Between a drone's motor and its mount lies a plate that also carries the speed controller. It needs to do the following, with the rotor's axis as origin and x pointing outward along the arm:

- Lie flat between the mount, 56 mm wide, and the motor's 98 mm flange. Four M5 screws at (±23, ±23) clamp all three.
- Clear a 27 mm disc that turns on the axis.
- Back the outer ring of the motor's lower bearing, 42 mm across, which lies flush with the flange's underside.
- Let air up into eight 14 mm windows in the flange, 34 mm from the axis, 15 degrees either side of the x and y axes, and to the coils outside the flange.
- Carry the controller, 330 g and 42 x 104 mm, centred at x = -101. It has M4 threads at x = -116 and -86, y = ±44, and two sockets, 21 x 17 mm, that point down at y = ±39.
- Pass three 5 mm motor leads side by side at x = -46.5, y = -45 to -33.
- Stay within 72 mm of the axis under the motor, where a guard surrounds it.

Rain passes through. 1,600 a year.

Every demand is an outline or an opening and the plate is clamped flat, so a laser-cut sheet does it without bends. It is 3 mm 6061-T6, tumbled to take off the edges and anodised against the wet. Thrust passes straight through the clamped stack; outside it the plate carries only the controller, whose sides overhang the mount by 24 mm.

The outline is a disc of 70 mm radius with a tail as wide as the controller.

- A 36 mm hole in the middle clears the turning disc by 4.5 mm all round, and leaves 3 mm of plate under the bearing's outer ring.
- Four slots, 14 mm wide, each open two of the flange's windows.
- Seven slots, 28 x 13 mm, on a 58 mm radius lie just outside the flange and feed the coils. They leave out the side toward the controller.
- Two rounded openings, 22 x 18 mm, give the sockets 0.5 mm a side.
- A 20 x 10 mm slot passes the three leads. A second one mirrors it, so the plate fits either face up.

A window in the tail saves weight.

The model, in FreeCAD:

```python
"""Motor plate."""

import math
import FreeCAD as App
import Part
from FreeCAD import Vector

SIDES = (1, -1)
CLEAR = {2.5: 2.9, 3: 3.4, 4: 4.5, 5: 5.5, 6: 6.6, 8: 9.0}
MOUNT_SEAT = -45
MOUNT_POCKET = (-115, -51, 16, 25.5, 8)
HUB_SCREW, PLATE_T, PLATE_R = 23, 3, 70
STATOR_BORE = 92
HUB_BOSS_D = 50
HUB_RIM = 3
HUB_WINDOW_D = 14
BEARING = (20, 42, 12)
ESC_X = -101
ESC_L = 42
ESC_W = 104
ESC_SCREWS, ESC_WAY = [(ESC_X + x, y) for x in (-15, 15) for y in (-44, 44)], (39, 22, 18)
PHASE_WAY, PHASE_PITCH = (-46.5, 39), 6


def sin(degrees):
    return math.sin(math.radians(degrees))


def cos(degrees):
    return math.cos(math.radians(degrees))


def polar(radius, angle, about=(0, 0)):
    return about[0] + radius * cos(angle), about[1] + radius * sin(angle)


def outline(arcs):
    """A face bounded by arcs (centre, radius, start, end), joined by straight lines."""
    points = [[Vector(*polar(radius, a, centre), 0) for a in (start, (start + end) / 2, end)]
              for centre, radius, start, end in arcs]
    edges = []
    for i, arc in enumerate(points):
        edges.append(Part.Arc(*arc).toShape())
        edges.append(Part.LineSegment(arc[2], points[(i + 1) % len(points)][0]).toShape())
    return Part.Face(Part.Wire(edges))


def panel(x0, x1, y0, y1, radius):
    return outline([
        ((x1 - radius, y1 - radius), radius, 0, 90),
        ((x0 + radius, y1 - radius), radius, 90, 180),
        ((x0 + radius, y0 + radius), radius, 180, 270),
        ((x1 - radius, y0 + radius), radius, 270, 360),
    ])


def rounds(points, d):
    return [Part.Face(Part.Wire(Part.makeCircle(d / 2, Vector(x, y, 0)))) for x, y in points]


def slot(at, length, width, angle=0):
    reach = (length - width) / 2
    return outline([
        (polar(reach, angle, at), width / 2, angle - 90, angle + 90),
        (polar(-reach, angle, at), width / 2, angle + 90, angle + 270),
    ])


HUB_SCREWS = [(x * HUB_SCREW, y * HUB_SCREW) for x in SIDES for y in SIDES]


def esc_socket(side):
    y, length, width = ESC_WAY
    return panel(ESC_X - length / 2, ESC_X + length / 2, side * y - width / 2, side * y + width / 2, 8)


def motor_plate_face():
    """Open under the hub's windows and under the coils."""
    # The disc runs into the ESC panel where it reaches the panel's long sides
    meet = 180 - math.degrees(math.asin(ESC_W / 2 / PLATE_R))
    corner_x, corner_y = ESC_X - ESC_L / 2 + 5, ESC_W / 2 - 5
    face = outline([
        ((0, 0), PLATE_R, -meet, meet),
        ((corner_x, corner_y), 5, 90, 180),
        ((corner_x, -corner_y), 5, 180, 270),
    ])

    openings = rounds([(0, 0)], BEARING[1] - 6)
    openings += rounds(HUB_SCREWS, CLEAR[5]) + rounds(ESC_SCREWS, CLEAR[4])
    for s in SIDES:
        openings.append(esc_socket(s))
        openings.append(slot((PHASE_WAY[0], s * PHASE_WAY[1]), 2 * PHASE_PITCH + 8, 10, 90))
    openings.append(panel(ESC_X - ESC_L / 2 + 8, MOUNT_SEAT - 12, -MOUNT_POCKET[2] + 3, MOUNT_POCKET[2] - 3, 6))
    x, y = HUB_WINDOWS[1]
    for k in range(4):
        openings.append(slot(polar(x, 90 * k), 2 * y + HUB_WINDOW_D, HUB_WINDOW_D, 90 * k + 90))
    for k in range(7):
        angle = -108 + 36 * k
        openings.append(slot(polar(58, angle), 28, 13, angle + 90))
    return face.cut(openings).Faces[0]


HUB_WINDOWS = [polar((HUB_BOSS_D / 2 + STATOR_BORE / 2 - HUB_RIM) / 2, 90 * k + a) for k in range(4) for a in (-15, 15)]

plate = motor_plate_face().extrude(Vector(0, 0, PLATE_T))

result = plate
Part.show(result)
```
